An 18 mm thick upright frame, part of a folding fruit basket, would fall over without this swivelling foot, which turns crosswise under its middle and must keep the empty basket, centre of mass up to 140 mm high, standing on a 10° tilt. Heights are from the table and distances from the vertical swivel axis: the frame's underside is flat at 24 mm for 12 mm each way, then curves down as an arch to the table at 62 mm, where lobes with flats out to 75 mm also stand, and the foot must park inside that arch within the frame's thickness. An M4 screw comes down the axis to 2.2 mm above the table and takes a 9 mm washer, a wave washer and a lock nut, 6.5 mm high together, below the foot; the worst load is 24 N straight down, the place is a kitchen table, and 2,000 are needed a year.

To park inside the frame, the foot can be no wider than 18 mm, so it is routed on its side from 18 mm pine, with the grain along its length, and then drilled 4.2 mm for the screw.

It reaches 56 mm each way, which leaves 6 mm to the lobes along the table when parked, but only 3 mm from the upper edges of the tips to the arch. Crosswise, tips and lobes form a diamond whose nearest edge is 50 mm from the axis; a 10° tilt moves the centre of mass only 25 mm.

The top has a flat seat, 14 mm long, at 24 mm, then falls to 2 mm at the tips, under the arch. The underside rises to 12 mm at the middle. The nut therefore ends 5.5 mm above the table, and only the last 14 mm at each end touch it.

With 12 N on each tip, the drilled middle sees 12 x 56 / 331 mm³ = 2 MPa along the grain, which is little for pine. The long edges are eased 1 mm.

The part in FreeCAD (millimetres):

```python
"""Foot, lying on its side: x runs along it from the swivel axis, y is the height above the table."""

import math

import FreeCAD as App
import Part
from FreeCAD import Vector

BOARD = 18
EASE_R = 1
ARCH_TOP = 24
SCREW_HOLE = 4.2
FOOT_HALF, FOOT_TIP = 56, 2
FOOT_SEAT, FOOT_PAD, FOOT_RELIEF = 7, 14, 12

# the board lies flat, with its middle plane at z = 0
BACK = -BOARD / 2

pad = FOOT_HALF - FOOT_PAD


def line(x1, y1, x2, y2):
    return Part.LineSegment(Vector(x1, y1, BACK), Vector(x2, y2, BACK)).toShape()


def arch(side, top, x, y):
    """Arc that leaves the level seat at height top and falls to (x, y); side is 1 or -1."""
    dx, dy = x - FOOT_SEAT, top - y
    r = (dx**2 + dy**2) / (2 * dy)
    a = math.atan2(dy, dx)
    return Part.Arc(
        Vector(side * FOOT_SEAT, top, BACK),
        Vector(side * (FOOT_SEAT + r * math.sin(a)), top - r + r * math.cos(a), BACK),
        Vector(side * x, y, BACK),
    ).toShape()


outline = Part.Wire([
    line(-FOOT_SEAT, ARCH_TOP, FOOT_SEAT, ARCH_TOP),
    arch(1, ARCH_TOP, FOOT_HALF, FOOT_TIP),
    line(FOOT_HALF, FOOT_TIP, FOOT_HALF, 0),
    line(FOOT_HALF, 0, pad, 0),
    arch(1, FOOT_RELIEF, pad, 0),
    line(FOOT_SEAT, FOOT_RELIEF, -FOOT_SEAT, FOOT_RELIEF),
    arch(-1, FOOT_RELIEF, pad, 0),
    line(-pad, 0, -FOOT_HALF, 0),
    line(-FOOT_HALF, 0, -FOOT_HALF, FOOT_TIP),
    arch(-1, ARCH_TOP, FOOT_HALF, FOOT_TIP),
])

foot = Part.Face(outline).extrude(Vector(0, 0, BOARD))

sides = [f for f in foot.Faces if abs(f.normalAt(0, 0).z) > 0.99]
foot = foot.makeFillet(EASE_R, [e for f in sides for e in f.Edges])

foot = foot.cut(
    Part.makeCylinder(SCREW_HOLE / 2, ARCH_TOP, Vector(0, FOOT_RELIEF, 0), Vector(0, 1, 0))
)

result = foot
Part.show(result)
```
